A servo motor's stator has twelve coils that are wound beforehand and pushed on from outside. This sheet forms the inner part of its core, which the coils go over. Radii are in mm from the shaft's axis.

- Rotor: ten poles, radius 16.75 over its tape, up to 6,000 rpm.
- Coils: each has an opening 4.9 wide, lined with 0.2 paper, and lies between radii 18 and 24.8. It slides on radially.
- Outer core: a separate ring, shrunk on afterwards. It has twelve notches, 30° apart, 4.4 wide at radius 24.78 and narrowing to 2.4 at 25.78.
- The stack is 42 long and passes 4.8 N m at the peak.
- The bore must stay round while the ring shrinks on.
- The field alternates at up to 500 Hz.
- 20,000 motors a year.

The field alternates at 500 Hz, so the core is stacked from thin sheet: 84 pieces of 0.5 mm electrical steel make the 42 mm. Stamping is the only sensible way to make 1.68 million a year.

All twelve teeth stay in one piece, joined at the bore by bridges 0.5 mm wide. Loose teeth would leak less flux from one to the next, but each would have to be located by itself, and the bore would be only as round as twelve joints allow.

The bore is 34.2 mm, which leaves 0.35 mm to the rotor's tape. Towards the bore each tooth widens to 7 mm to gather flux. From there outward it is a straight 4.4 mm, so a coil passes freely.

The ends taper from 4.4 to 2.4 mm and stand 0.02 mm proud of the notches, so the shrunk ring pulls every joint tight. The same pull squeezes the bridges, which are too thin to keep the bore round by themselves: a mandrel must stand in it until the ring has cooled.

The model, in CadQuery:

```python
"""Stator tooth lamination."""

import cadquery as cq

TEETH = 12
SHEET = 0.5
BORE_D, BRIDGE = 34.2, 0.5
TOOTH_W, SHOE_W, SHOE_R, YOKE_R, TOOTH_END_R, TOOTH_END_W = 4.4, 7, 18, 24.8, 25.8, 2.4


def tooth_end(back=0):
    """The wedge that seats in the outer core's notch; back, here 0, would shift it toward the axis."""
    return [(YOKE_R - back, -TOOTH_W / 2), (TOOTH_END_R - back, -TOOTH_END_W / 2), (TOOTH_END_R - back, TOOTH_END_W / 2), (YOKE_R - back, TOOTH_W / 2)]


tooth = (
    cq.Workplane("XY")
    .polyline([(SHOE_R - 2, -SHOE_W / 2), (SHOE_R - 0.8, -SHOE_W / 2), (SHOE_R, -TOOTH_W / 2), *tooth_end(),
               (SHOE_R, TOOTH_W / 2), (SHOE_R - 0.8, SHOE_W / 2), (SHOE_R - 2, SHOE_W / 2)])
    .close()
    .extrude(SHEET)
)
teeth = cq.Workplane("XY").polarArray(0, 0, 360, TEETH).eachpoint(lambda loc: tooth.val().moved(loc))
bore = cq.Workplane("XY").circle(BORE_D / 2).extrude(SHEET)

result = cq.Workplane("XY").circle(BORE_D / 2 + BRIDGE).extrude(SHEET).union(teeth).cut(bore)
```
